The front bearing of a hollow motor rotor needs a seat inside the actuator's aluminium body. The other bearing, about 200 mm behind, fixes the rotor lengthwise. This one must slide as the steel rotor and the body grow differently, over some 80 K.

From the rear of the space available, which is 29 mm long in a 77 mm bore:
- the bearing, 45 x 68 x 12 mm, lies from 5.5 to 17.5 mm;
- a wave spring, 67.6 mm outside, follows at 2.8 mm working height and pushes it rearward with 130 N;
- then a 1 mm shim and a 68 mm bore circlip, 2.5 mm thick, groove 71 x 2.65 mm.

The rotor behind the bearing is 49 mm across. The piece goes in before the rotor, which enters from the rear. 400 a year.

Made of 6061-T6, the sleeve grows with the body, so it can be bonded in without heat straining the joint. The bearing's outer ring slides in it, and bare aluminium would wear, so it is hard anodised. The seat is turned 0.04 mm over 68 mm to leave room for that skin.

Body and rotor part by about 11e-6 x 200 x 80 = 0.18 mm. A rear lip, 4 mm thick, leaves 1.5 mm behind the bearing, so the ring never runs against it. The lip's 58 mm bore lets the 49 mm rotor through.

The circlip groove leaves 3 mm of wall outside it and 4.7 mm of land ahead, ample for 130 N. Outside and seat are turned in one chucking, since any runout between them would go straight into the motor's air gap.

The model, in CadQuery:

```python
"""Bearing sleeve."""

import cadquery as cq

EDGE = 0.5  # edge break and lead-in
SMALL_EDGE = 0.3
SLIP = 0.04  # play of a pilot, off the shaft
ANODISED = 0.04  # room on a diameter for the hard anodised skin; the bearing's seat is H7 with it on
TUBE_PILOT = 77
FLOAT = dict(bore=45, outer=68, width=12, pitch=56.5, ball=6.3, balls=17, rows=(6,))  # 6909
FLOAT_SEAT = FLOAT["outer"] + ANODISED
X_SLEEVE = -65  # rear face of the floating bearing's sleeve
SLEEVE_L = 28.5
SLEEVE_LIP_D, SLEEVE_LIP_T = 58, 4
X_FLOAT = -59.5
WAVE_H = 2.8
SHIM_T = 1
CIRCLIP_T, CIRCLIP_GROOVE, CIRCLIP_SLOT = 2.5, 71, 2.65  # DIN 472, 68
X_WAVE = X_FLOAT + FLOAT["width"]
X_SHIM = X_WAVE + WAVE_H
X_CIRCLIP = X_SHIM + SHIM_T
SLEEVE_D = TUBE_PILOT - SLIP - ANODISED
SLEEVE_GROOVE = (CIRCLIP_GROOVE, X_CIRCLIP + CIRCLIP_T - CIRCLIP_SLOT - X_SLEEVE, CIRCLIP_SLOT)


def inner_groove(groove):
    d, z, width = groove
    return cq.Workplane("XY", origin=(0, 0, z)).circle(d / 2).extrude(width)


sleeve = (
    cq.Workplane("XY")
    .circle(SLEEVE_D / 2)
    .extrude(SLEEVE_L)
    .faces("<Z")
    .chamfer(SMALL_EDGE)
    .faces(">Z")
    .chamfer(EDGE)
    .faces(">Z")
    .workplane()
    .cboreHole(SLEEVE_LIP_D, FLOAT_SEAT, SLEEVE_L - SLEEVE_LIP_T)
    .faces("<Z")
    .edges(cq.selectors.RadiusNthSelector(0))
    .chamfer(EDGE)
    .faces(">Z")
    .edges(cq.selectors.RadiusNthSelector(0))
    .chamfer(EDGE)
    .cut(inner_groove(SLEEVE_GROOVE))
)

result = sleeve
```
